- One of eighteen links that make up each track of a small indoor robot. Users replace single links by hand. 180,000 a year.
- Datum: the hinge axis at one end. The next hinge is 26.6 mm away when the track is under its working tension of 6 N.
- Hinge pin: steel, 1.5 mm across and 30 mm long. It must not creep out.
- Wheels: 96 MXL teeth (2.032 mm pitch), 61.6 mm over the tips, rim 8 mm wide. Eight links close round a wheel, each hinge folding 45° inward, and each link takes 12 teeth.
- The frame's side plate is 19 mm from the middle of the wheel.
- Pull up to 12 N; the track must not walk off sideways when the robot turns on the spot.
- The outside needs grip on smooth floors.
- Moulds: two side cores at most.

Grip, and teeth that give a little, point to TPU; Shore 95 A is still firm enough to hold a pin.

- **Hinge:** an 8.4 mm tongue lies in the next link's fork. The fork's 1.3 mm holes grip the pin, and the tongue's 1.7 mm hole turns on it. Cones at the mouths lead the pin in.
- **Length:** moulded at 13 MXL teeth, 26.42 mm between working pin centres. At about 33 N/mm, 6 N stretches it the missing 0.18 mm.
- **Drive:** an MXL rack runs along the middle of the inner face and on over the tongue. It is 0.7 mm deep, and shallower round the tongue's hole.
- **Guiding:** four tapered horns, 6.5 mm high, stand in two rows 8.4 mm apart and straddle the rim.
- **Outside:** two chevrons, 1 mm high. The link is 30 mm wide, which leaves 4 mm to the side plate.

The mould parts on the pin line, and a slide from each side cores the holes.

The model, in CadQuery:

```python
"""Track link. x runs from the tongue's pin to the fork's, and +z faces the wheel."""

from math import cos, radians, sin, tan
import cadquery as cq

GRID = 9.5
SIDE_HOLES = 17
LEAD_IN = 0.3
MXL_R = 30.8
LINKS, LINKS_ON_RUN = 18, 5
LINKS_ON_WHEEL = LINKS // 2 - LINKS_ON_RUN
WHEELBASE = (SIDE_HOLES - 3) * GRID
PITCH = WHEELBASE / LINKS_ON_RUN
FOLD = 180 / LINKS_ON_WHEEL
LINK_R = PITCH / 2 / tan(radians(FOLD / 2))
LINK_W, LINK_T, LINK_EDGE = 30, 4, 0.4
WING_START, WING_CORNER = 4.8, 1
FORK_NOSE, FORK_CORNER, FORK_ROUND = 3, 2, 1.8
HORN_GAP, HORN_SPACING, HORN_H, HORN_ROUND = 8.4, 10, 6.5, 0.9
TONGUE_W, NOTCH_W, NOTCH_BACK = HORN_GAP, HORN_GAP + 0.5, 3.8
HORN_BASE, HORN_TIP = (5, 4), (3.2, 2.2)
MXL_PITCH, RACK_TEETH = 2.032, 13  # to a link; folded round a wheel, a link takes 12 of its teeth
RACK_FLOOR, RACK_MOUTH = 0.85, 1.35
RACK_Z = LINK_R - MXL_R  # the wheel's tips bear on the floors of the rack, 0.7 under the link's face
RACK_GROOVES = range(-6, 5)  # from the link's middle
EYE_R = 1.7  # round the tongue's hole the rack is shallower
TREAD_H, TREAD_W, TREAD_REACH, TREAD_SPACING, TREAD_EDGE = 1, 3.2, 14.5, 10, 0.4
TREAD_ANGLE, TREAD_TAPER = 43, 15
MARK_D, MARK_DEPTH, MARK_BACK = 5.5, 0.15, 1.7  # a shallow round mark on each arm of the fork
PIN_D = 1.5  # ISO 2338
FORK_HOLE, TONGUE_HOLE = 1.3, 1.7
LINK_STRETCH = PITCH - RACK_TEETH * MXL_PITCH
TONGUE_HOLE_X = (TONGUE_HOLE - PIN_D) / 2 + LINK_STRETCH


def polar(radius, angle):
    return radius * cos(radians(angle)), radius * sin(radians(angle))


def mouths(part, diameter):
    """The rims of all round holes of that diameter."""
    return part.edges().filter(lambda e: e.geomType() == "CIRCLE" and abs(e.radius() - diameter / 2) < 0.001)


def guide_horn():
    return (
        cq.Workplane()
        .rect(*HORN_BASE)
        .workplane(offset=HORN_H)
        .rect(*HORN_TIP)
        .loft()
        .edges("not <Z")
        .fillet(HORN_ROUND)
    )


def chevron_outline(inset):
    """The rib's outline, with all its sides moved inwards."""
    corner = (
        cq.Vector(TREAD_REACH / tan(radians(TREAD_ANGLE)), TREAD_REACH)
        + cq.Vector(*polar(inset, TREAD_ANGLE - 90))
        - cq.Vector(*polar(inset, TREAD_ANGLE))
    )
    heel = corner + cq.Vector(*polar(TREAD_W - 2 * inset, TREAD_ANGLE - 90))
    tip = (inset / sin(radians(TREAD_ANGLE)), 0)
    crotch = ((TREAD_W - inset) / sin(radians(TREAD_ANGLE)), 0)
    return [tip, (corner.x, -corner.y), (heel.x, -heel.y), crotch, (heel.x, heel.y), (corner.x, corner.y)]


def chevron():
    """One rib of the tread, with its point at the origin."""
    return (
        cq.Workplane()
        .polyline(chevron_outline(0))
        .close()
        .workplane(offset=-TREAD_H)
        .polyline(chevron_outline(TREAD_H * tan(radians(TREAD_TAPER))))
        .close()
        .loft()
        .edges("<Z")
        .fillet(TREAD_EDGE)
    )


fork_end = PITCH + FORK_NOSE
horn, tread = guide_horn().val(), chevron().val()
half_groove = [(RACK_FLOOR / 2, RACK_Z), (RACK_MOUTH / 2, LINK_T / 2)]

# Body and fork
link = (
    cq.Workplane(origin=(WING_START, 0, 0))
    .box(fork_end - WING_START, LINK_W, LINK_T, centered=(False, True, True))
    .edges("|Z and >X")
    .fillet(FORK_CORNER)
    .edges("|Z and <X")
    .fillet(WING_CORNER)
    .faces("|Z")
    .edges()
    .fillet(LINK_EDGE)
)
side = (
    cq.Workplane()
    .box(fork_end, 2 * LINK_W, LINK_T, centered=(False, True, True))
    .edges("|Y and >X")
    .fillet(FORK_ROUND)
)
notch = cq.Workplane(origin=(PITCH - NOTCH_BACK, 0, 0)).box(PITCH, NOTCH_W, LINK_T, centered=(False, True, True))
marks = (
    cq.Workplane(origin=(PITCH - MARK_BACK, 0, LINK_T / 2))
    .rarray(1, (LINK_W + NOTCH_W) / 2, 1, 2)
    .circle(MARK_D / 2)
    .extrude(-MARK_DEPTH)
)
link = link.intersect(side).cut(notch).cut(marks)

# Tongue
tongue = (
    cq.Workplane("XZ", origin=(WING_START, 0, 0))
    .slot2D(2 * WING_START + LINK_T, LINK_T)
    .extrude(TONGUE_W / 2, both=True)
)
link = link.union(tongue)

# The MXL rack runs along the middle of the flat inner face, and on over the tongue
grooves = (
    cq.Sketch()
    .push([(PITCH / 2 + k * MXL_PITCH, 0) for k in RACK_GROOVES])
    .polygon([*half_groove, *[(-u, v) for u, v in half_groove[::-1]], half_groove[0]])
    .reset()
    .push([(TONGUE_HOLE_X, 0)])
    .circle(EYE_R, mode="s")
    .reset()
)
link = link.cut(cq.Workplane("XZ").placeSketch(grooves).extrude(HORN_GAP / 2, both=True))

# Guide horns inside, tread outside
horns = (
    cq.Workplane(origin=(PITCH / 2, 0, LINK_T / 2))
    .rarray(HORN_SPACING, HORN_GAP + HORN_BASE[1], 2, 2)
    .eachpoint(lambda loc: horn.moved(loc), useLocalCoordinates=True)
)
treads = (
    cq.Workplane(origin=(0, 0, -LINK_T / 2))
    .pushPoints([(k * TREAD_SPACING, 0) for k in range(2)])
    .eachpoint(lambda loc: tread.moved(loc), useLocalCoordinates=True)
)
link = link.union(horns).union(treads)

# The pin is tight in the fork, and pulls on the nose's side of the tongue's wider hole; a cone at each mouth leads it in
for x, hole in ((TONGUE_HOLE_X, TONGUE_HOLE), (PITCH, FORK_HOLE)):
    link = link.cut(cq.Workplane("XZ", origin=(x, 0, 0)).circle(hole / 2).extrude(LINK_W, both=True))
    link = mouths(link, hole).chamfer(LEAD_IN)

result = link
```
